- Drives the first wheel of a servo's gear train from the motor.
- Motor shaft: plain, 1.0 mm, standing 3.1 mm out of the motor's front face (the datum). 1.15 mN m at stall, 18,000 rpm free, both ways.
- Wheel: acetal, 54 teeth, module 0.2, 20 degrees, 11.05 mm over the tips, 6.4 mm away, from 1.35 to 2.15 mm above the datum. It has to be dropped in beside the fitted pinion. Ratio 5.4:1.
- Below 1.1 mm lies the deck; at 3.95 mm another gear passes, as near as 0.75 mm to the shaft's axis.
- Light grease, some dust.
- 200,000 a year.

A ratio of 5.4 to 54 teeth gives 10 teeth. That few would be undercut without a profile shift of about 0.41; I use 0.45, with 2.5 mm over the tips.

The part is moulded in nylon, which runs well against acetal and stretches without cracking on the shaft. The bore is 0.97 mm, so it presses on with 0.03 mm. At stall the fit has to hold 1.15 / 0.5 = 2.3 N at the shaft's surface.

Only about 0.33 mm of wall remains between bore and tooth root, and a weld line there could split. The upper end is therefore closed, 0.5 mm thick, and gated in its middle, so the melt runs evenly down the core pin. The same end stops the pinion on the shaft. At 2.5 mm long it ends 3.6 mm above the motor, 0.35 mm below the passing gear. The teeth's upper ends are bevelled to lead into the wheel.

CAD program (OpenSCAD, mm):

```openscad
// Motor pinion; z = 0 is its open lower end, 1.1 mm above the motor's front face.

$fn = 96;
eps = 0.01;

MOTOR_CENTRES = 6.4;
PRESSURE_ANGLE = 20;  // degrees
TIP_CLEARANCE = 0.3;  // a share of the module

// motor to first gear
gear_module = 0.2;
teeth = 10;
shift = 0.45;
backlash = 0.03;
pinion_tip = 2.5;
wheel_tip = 11.05;

MOTOR_SHAFT_D = 1;
PINION_L = 2.5;
PINION_CAP = 0.5;  // the pinion's closed end takes its gate, and stops it on the shaft
PINION_CHAMFER = 0.1;
PINION_PRESS = 0.03;

arc_steps = 12;  // segments in each arc of the outline

step = 360 / teeth;
pitch_r = gear_module * teeth / 2;
base_r = pitch_r * cos(PRESSURE_ANGLE);
tip_r = pinion_tip / 2;
root_r = MOTOR_CENTRES - wheel_tip / 2 - TIP_CLEARANCE * gear_module;
// each of a pair gives half the backlash
thickness = gear_module * (PI / 2 + 2 * shift * tan(PRESSURE_ANGLE)) - backlash / 2;

function polar(radius, angle) = radius * [cos(angle), sin(angle)];

// in degrees
function involute(angle) = tan(angle) * 180 / PI - angle;

// half a tooth's angle at a radius
function half(radius) =
    thickness / (2 * pitch_r) * 180 / PI + involute(PRESSURE_ANGLE)
    - involute(acos(min(base_r / radius, 1)));

// the round that touches the root circle and both flanks
function root_round(r, n = 20) =
    n == 0 ? r
    : root_round((r + base_r * (step / 2 - half(root_r + r)) * PI / 180) / 2, n - 1);

round_r = root_round(gear_module / 2);
foot_r = norm([base_r, max(sqrt(max(pow(root_r + round_r, 2) - pow(base_r, 2), 0)) - round_r, 0)]);
flank = [for (share = [0, 0.45, 1]) foot_r + (tip_r - foot_r) * share];

// Arc from a through b to c, without its last point
function arc(a, b, c) =
    let (
        u = b - a,
        v = c - a,
        d = 2 * cross(u, v),
        centre = a + [v.y * (u * u) - u.y * (v * v), u.x * (v * v) - v.x * (u * u)] / d,
        r = norm(a - centre),
        from = atan2(a.y - centre.y, a.x - centre.x),
        to = atan2(c.y - centre.y, c.x - centre.x),
        turn = sign(d),
        sweep = turn * ((turn * (to - from) + 720) % 360)
    )
    [for (i = [0 : arc_steps - 1]) centre + polar(r, from + sweep * i / arc_steps)];

function tooth(at) = concat(
    arc(polar(flank[0], at - half(flank[0])),
        polar(flank[1], at - half(flank[1])),
        polar(flank[2], at - half(flank[2]))),
    arc(polar(tip_r, at - half(tip_r)), polar(tip_r, at), polar(tip_r, at + half(tip_r))),
    arc(polar(flank[2], at + half(flank[2])),
        polar(flank[1], at + half(flank[1])),
        polar(flank[0], at + half(flank[0]))),
    arc(polar(foot_r, at + half(foot_r)),
        polar(root_r, at + step / 2),
        polar(foot_r, at + step - half(foot_r)))
);

// Involute spur gear with full-round roots; a tooth points at the wheel.
module pinion_outline() {
    polygon([for (k = [0 : teeth - 1]) each tooth(k * step)]);
}

bore_r = (MOTOR_SHAFT_D - PINION_PRESS) / 2;
end_r = tip_r - PINION_CHAMFER;

module pinion() {
    difference() {
        intersection() {
            linear_extrude(PINION_L) pinion_outline();
            // the teeth's ends lead into the wheel
            translate([0, 0, -eps])
                cylinder(h = PINION_L + 2 * eps, r1 = end_r + PINION_L + eps, r2 = end_r - eps);
        }
        translate([0, 0, -eps]) {
            cylinder(h = PINION_L - PINION_CAP + eps, r = bore_r);
            cylinder(h = bore_r + PINION_CHAMFER + eps, r1 = bore_r + PINION_CHAMFER + eps, r2 = 0);
        }
    }
}

pinion();
```
